A pick-and-place machine holds a circuit board between a fixed front rail and a movable rear one. This is the rear one; 400 are needed a year.

Heights are from the deck; x runs right from the board's left edge.

- It runs fore and aft on four 6 mm rods at x = 59, 103, 199 and 249, all at height 12 mm.
- On each rod it carries a ball bushing, 12 mm across and 19 long.
- It supports the rear edge of boards up to 280 mm wide and 1.6 mm thick, with their tops at 21 mm. It may reach 3 mm under the board.
- A spring round the rod at x = 59 pushes it forward with 10 N. An M3 shoulder screw at x = 71, height 12, ties it to the clamp behind.
- Parts are carried over it at 28 mm, and it must not rub on the deck.

The rail must stay straight and hold four bores in line, so I mill it from an aluminium bar, 314 × 20 × 19 mm, and anodise it. It starts 2 mm above the deck and ends level with the board's top. A step 2 mm wide and 1.6 mm deep along the front edge carries the board.

The bushing seats are 12 mm bores, 18 mm deep from the front. A 2 mm wall with a 6.5 mm hole is left behind each, which stops the bushing and clears the rod. The 19 mm bushing therefore stands 1 mm proud in front. Under each bore 4 mm of metal remains.

The M3 thread for the shoulder screw goes in from the rear, 8 mm deep. It lies 12 mm from the nearest rod, which leaves 4.5 mm of metal beside the bushing's bore.

The part in CadQuery (millimetres):

```python
"""Sliding rail. Runs on four ball bushings, and is sprung against the board's rear edge.

The deck is z = 182, the board's left edge x = -114, and the rail's front face y = 0."""

import math
import cadquery as cq

PITCH = {2: 0.4, 2.5: 0.45, 3: 0.5, 4: 0.7, 5: 0.8, 6: 1, 8: 1.25}
DRILL_POINT = 140
LEAD_IN = 0.4
SHELL_TOP = 172
DECK = 10
DECK_TOP = SHELL_TOP + DECK
RAIL_X = (-120, 200)
RAIL_TOP = 203
RAIL_WIDTH = 20
ROD = 6
RODS_X = (-55, -11, 85, 135)
ROD_Z = 194
BOARD_X = -114
ROD_BUSH = (12, 19)
JAW_SCREW_X = -43


def point_depth(d):
    return d / 2 / math.tan(math.radians(DRILL_POINT / 2))


def tap(m, point, depth):
    """A thread, and its tap drill three pitches deeper."""
    pitch = PITCH[m]
    core = round(m - pitch, 2)
    drilled = depth + 3 * pitch
    return (
        cq.Workplane("XY", origin=point)
        .polyline([
            (0, 0),
            (m / 2, 0),
            (m / 2, -depth),
            (core / 2, -depth),
            (core / 2, -drilled),
            (0, -drilled - point_depth(core)),
        ])
        .close()
        .revolve(360, (0, 0), (0, 1))
    )


LEDGE, BOARD_THICKNESS = 2, 1.6

rail = (
    cq.Workplane("YZ", origin=(BOARD_X, 0, 0))
    .polyline([
        (0, DECK_TOP + 2),
        (RAIL_WIDTH, DECK_TOP + 2),
        (RAIL_WIDTH, RAIL_TOP),
        (LEDGE, RAIL_TOP),
        (LEDGE, RAIL_TOP - BOARD_THICKNESS),
        (0, RAIL_TOP - BOARD_THICKNESS),
    ])
    .close()
    .extrude(RAIL_X[1] - BOARD_X)
)

# Bored H7 holes with their lead-ins
rail = (
    rail.copyWorkplane(cq.Workplane("XZ"))
    .pushPoints([(x, ROD_Z) for x in RODS_X])
    .cboreHole(ROD + 0.5, ROD_BUSH[0], ROD_BUSH[1] - 1)
    .faces("<Y")
    .edges("%CIRCLE")
    .chamfer(LEAD_IN)
)

result = rail.cut(tap(3, (JAW_SCREW_X, RAIL_WIDTH, ROD_Z), 8))
```
